- Closes the underside of a micro servo over its circuit board, and keeps a tug on the lead away from the solder.
- Datum: x from the lead end, y from the centre line, depths down from the seam.
- Shell above: 23.2 x 12.2 mm outline, flat rim over the lead. Along its sides and far end the rim is rebated from inside, 0.55 mm deep, which leaves the outer 0.5 mm of the wall. Over the lead a bar stands out 1.0 mm from the end, 4.7 mm wide at its tip and 5.5 mm at the wall.
- Four 1.0 mm screws at 1.4 mm from the sides and ends. Heads 2.0 x 0.6 mm bear at depth 4.6 and must not stand out.
- Board: 20.3 x 9.4 x 0.8 mm, lower face at depth 2.8, corners notched 1.9 x 2.0 mm. Two parts under it are 1.45 mm tall: 2.0 x 1.25 mm at (5.55, -0.4) and 2.9 x 1.6 mm at (12.9, -2.35). The rest are lower.
- Motor can: 8 x 10 mm at x 17.6, down to depth 1.7.
- Lead: three 1.1 mm cores side by side, out through the middle of the end. Pull 15 N.
- Free depth in the chassis: 8.8 mm.
- Dust, -10 to 50 °C. 200,000 a year.

This is a shallow ABS tray, 5.3 mm deep, injection moulded. The lead's notch is open at the seam, so it needs no slide in the tool, and the finished lead is simply laid in.

The notch is 3.5 mm wide and 1.1 mm deep. A rounded ridge across it rises 0.25 mm, which leaves 0.85 mm for the 1.1 mm cores once the shell above closes. The grip at 15 N has to be tested.

The 1.1 mm floor leaves 1.4 mm under the board. That is too little for the two tall parts, so the floor is sunk 0.2 mm beneath them, which gives each 0.15 mm of air. Four small ledges stop 0.25 mm short of the board and catch it if it is pushed down.

The corners are stepped up 0.7 mm to sink the 0.6 mm screw heads, and each head bears on a solid corner post that runs up to the seam. A 0.4 mm lip along the sides and far end locates the cover and hinders dust.

The model, in build123d:

```python
"""Bottom cover. Tray with stepped corners, the notch for the lead and ledges for the board.

Z runs up from the underside, so the seam, from which the brief counts depths, is at SEAM_Z.
"""

import math
from build123d import *

CASE_L = 23.2
CASE_W = 12.2
WALL = 1.0
DRAFT = 0.5
CORNER_R, EDGE_R, INNER_R = 0.6, 0.5, 0.3
SEAM_Z = 5.3
COLLAR_W = 4.7
COLLAR_ROOT_W = 5.6
COLLAR_L = 1.0
STEP, STEP_H = 2.65, 0.7  # corner steps that sink the screw heads
FLOOR = 1.1  # of the bottom cover
RECESS_H, RECESS_PLAY = 0.2, 0.5  # in the floor, under and round each of the board's two tall parts
DECK_Z = 16.6
MOTOR_DECK_T = 1.0
LIP_T, LIP_H, LIP_PLAY = 0.5, 0.4, 0.1  # stepped lip of the lower seam
MIDDLE_POST = 3.05
BOTTOM_POST = 2.95
LOWER_WALL = 1.1
RIB = 0.9
LEAD_IN = 0.3
SCREW_INSET = 1.4
CLEAR_D = 1.15
SCREWS = [(x, side * (CASE_W / 2 - SCREW_INSET)) for x in (SCREW_INSET, CASE_L - SCREW_INSET) for side in (-1, 1)]
CORNERS = [(x, side * CASE_W / 2) for x in (0, CASE_L) for side in (-1, 1)]
STAGE_1 = dict(module=0.2, pinion=9, wheel=47, shift=0.5, tips=(0.9, 1.2), backlash=0.03, swell=0.2)
STAGE_4 = dict(module=0.4, pinion=7, wheel=23, shift=0.35, tips=(0.95, 0.9), backlash=0.04)
OUTPUT_X = 6.0
IDLER_X = OUTPUT_X + STAGE_4["module"] * (STAGE_4["pinion"] + STAGE_4["wheel"]) / 2
MOTOR_X = IDLER_X + STAGE_1["module"] * (STAGE_1["pinion"] + STAGE_1["wheel"]) / 2
SPARE = 0.25
MOTOR_D = 10.0
MOTOR_FLATS = 8.0
MOTOR_L = 12.0
CAP_H = 0.3
MOTOR_TOP_Z = DECK_Z - MOTOR_DECK_T
MOTOR_Z = MOTOR_TOP_Z - MOTOR_L
SEAT_PLAY = 0.05
BOARD_T = 0.8
BOARD_BACK_Z = MOTOR_Z - CAP_H
BOARD_Z = BOARD_BACK_Z - BOARD_T
LEDGES_X, LEDGE_L = (9.6, 19.0), 0.9
BULK_AT, BULK_BODY = (5.55, -0.4), (2.0, 1.25)  # the motor rail's capacitor, up to 1.45 high
CHIP_AT, CHIP_BODY = (12.9, -2.35), (2.9, 1.6)  # the controller, up to 1.45 high
CORE_D = 1.1
PINCH, NOTCH_W = 0.25, 3.5  # the strain relief
UP = (Align.CENTER, Align.CENTER, Align.MIN)
SLOPE = math.tan(math.radians(DRAFT))


def level(z):
    return Plane.XY.offset(z)


def case_plan(z, inset=0.0, corner=CORNER_R, posts=0.0):
    """The case's outline at height z, set in by inset, less a post of that size in each corner."""
    with BuildSketch(level(z)) as plan:
        with Locations((CASE_L / 2, 0)):
            RectangleRounded(CASE_L - 2 * inset, CASE_W - 2 * inset, corner)
        if posts:
            with Locations(*CORNERS):
                RectangleRounded(2 * posts, 2 * posts, posts - SCREW_INSET, mode=Mode.SUBTRACT)
    return plan.sketch


def lip_plan(play=0.0):
    """Outside of the lower seam's lip, along both sides and the far end."""
    with BuildSketch(level(SEAM_Z)) as plan:
        add(case_plan(0, LOWER_WALL - LIP_T - play, posts=MIDDLE_POST + LIP_PLAY - play))
        Rectangle(2 * (MIDDLE_POST + LIP_PLAY - play), CASE_W, mode=Mode.SUBTRACT)
    return plan.sketch


def collar_plan():
    """The collar round the lead, which widens into the end wall."""
    with BuildSketch(level(SEAM_Z)) as plan:
        Polygon((-COLLAR_L, COLLAR_W / 2), (-COLLAR_L, -COLLAR_W / 2), (0.1, -COLLAR_ROOT_W / 2), (0.1, COLLAR_ROOT_W / 2), align=None)
    return plan.sketch


def drafted(plan, depth, end_radius=0.0):
    """A plan extruded along Z, up or down, narrowing by the draft, its far edges rounded."""
    z, pull = plan.bounding_box().min.Z, (0, 0, math.copysign(1, depth))
    with BuildPart() as prism:
        extrude(plan, abs(depth), dir=pull)
        sides = prism.faces().filter_by(lambda f: abs(f.normal_at().Z) < 0.01)
        draft(sides, Plane((0, 0, z), z_dir=pull), DRAFT)
        if end_radius:
            fillet(edges_at(prism.part, z + depth), end_radius)
    return prism.part


def motor_plan(z, play=0.0, x=0.0):
    """The flat-sided outline of the motor's can."""
    with BuildSketch(level(z)) as plan:
        with Locations((x, 0)):
            Circle(MOTOR_D / 2 + play)
            Rectangle(MOTOR_FLATS + 2 * play, 2 * MOTOR_D, mode=Mode.INTERSECT)
    return plan.sketch


def edges_at(part, z):
    return part.edges().filter_by(lambda e: abs(e.bounding_box().min.Z - z) < 1e-3 and abs(e.bounding_box().max.Z - z) < 1e-3)


with BuildPart() as cover:
    add(drafted(case_plan(SEAM_Z), -SEAM_Z))
    fillet(edges_at(cover.part, 0), EDGE_R)
    with BuildSketch():
        with Locations(*CORNERS):
            RectangleRounded(2 * STEP, 2 * STEP, STEP - SCREW_INSET)
    extrude(amount=STEP_H, mode=Mode.SUBTRACT)
    # Lip of the lower seam and the room inside
    extrude(lip_plan(), LIP_H)
    chamfer(edges_at(cover.part, SEAM_Z + LIP_H), LEAD_IN / 2)
    extrude(case_plan(SEAM_Z + LIP_H, LOWER_WALL, posts=BOTTOM_POST), -LIP_H, mode=Mode.SUBTRACT)
    add(drafted(case_plan(SEAM_Z, LOWER_WALL, posts=BOTTOM_POST), FLOOR - SEAM_Z, INNER_R), mode=Mode.SUBTRACT)
    # Lead-ins for the board on the four posts
    for x, y in SCREWS:
        with BuildSketch(Plane.XZ.shift_origin((0, 0, SEAM_Z)), mode=Mode.PRIVATE) as bevel:
            post_r = BOTTOM_POST - SCREW_INSET
            Polygon((post_r - LEAD_IN, 0), (post_r + LEAD_IN, -2 * LEAD_IN), (post_r + LEAD_IN, 0), align=None)
        inward = math.degrees(math.atan2(-y, math.copysign(y, CASE_L / 2 - x)))
        revolve(Pos(x, y) * Rot(0, 0, inward - 45) * bevel.sketch, Axis((x, y, 0), (0, 0, 1)), 90, mode=Mode.SUBTRACT)
    # Pads over the corner steps
    with BuildSketch(level(STEP_H)):
        with Locations(*CORNERS):
            RectangleRounded(2 * (STEP + RIB), 2 * (STEP + RIB), STEP + RIB - SCREW_INSET)
        add(case_plan(0, WALL / 2), mode=Mode.INTERSECT)
    extrude(amount=FLOOR)
    extrude(motor_plan(SEAM_Z + LIP_H, 3 * SEAT_PLAY, MOTOR_X), MOTOR_Z - SPARE - SEAM_Z - LIP_H, mode=Mode.SUBTRACT)
    # Recesses under the board's two tall parts
    with BuildSketch(level(FLOOR)):
        for place, (length, width) in ((BULK_AT, BULK_BODY), (CHIP_AT, CHIP_BODY)):
            with Locations(place):
                RectangleRounded(length + 2 * RECESS_PLAY, width + 2 * RECESS_PLAY, CORNER_R)
    extrude(amount=-RECESS_H, taper=45, mode=Mode.SUBTRACT)
    # Ledges under the board
    with BuildSketch(level(FLOOR)):
        with Locations(*[(x, side * (CASE_W / 2 - WALL - LEDGE_L / 2 + 0.2)) for x in LEDGES_X for side in (-1, 1)]):
            Rectangle(RIB, LEDGE_L + 0.4)
    extrude(amount=BOARD_Z - SPARE - FLOOR)
    # Cheeks of the collar, and the notch in which the shell above pinches the lead
    extrude(collar_plan(), CORE_D, dir=(0, 0, -1))
    with Locations((0, 0, SEAM_Z - CORE_D)):
        Box(4 * WALL, NOTCH_W, CORE_D + LIP_H, align=UP, mode=Mode.SUBTRACT)
    with Locations((LOWER_WALL / 2, 0, SEAM_Z - CORE_D + PINCH - INNER_R)):
        Cylinder(INNER_R, COLLAR_W, rotation=(90, 0, 0))  # ridge that bites the insulation
    # Ways of the case screws
    with Locations(*[(x, y, STEP_H) for x, y in SCREWS]):
        Cone(CLEAR_D / 2, CLEAR_D / 2 + (SEAM_Z - STEP_H) * SLOPE, SEAM_Z - STEP_H, align=UP, mode=Mode.SUBTRACT)

result = cover.part
```
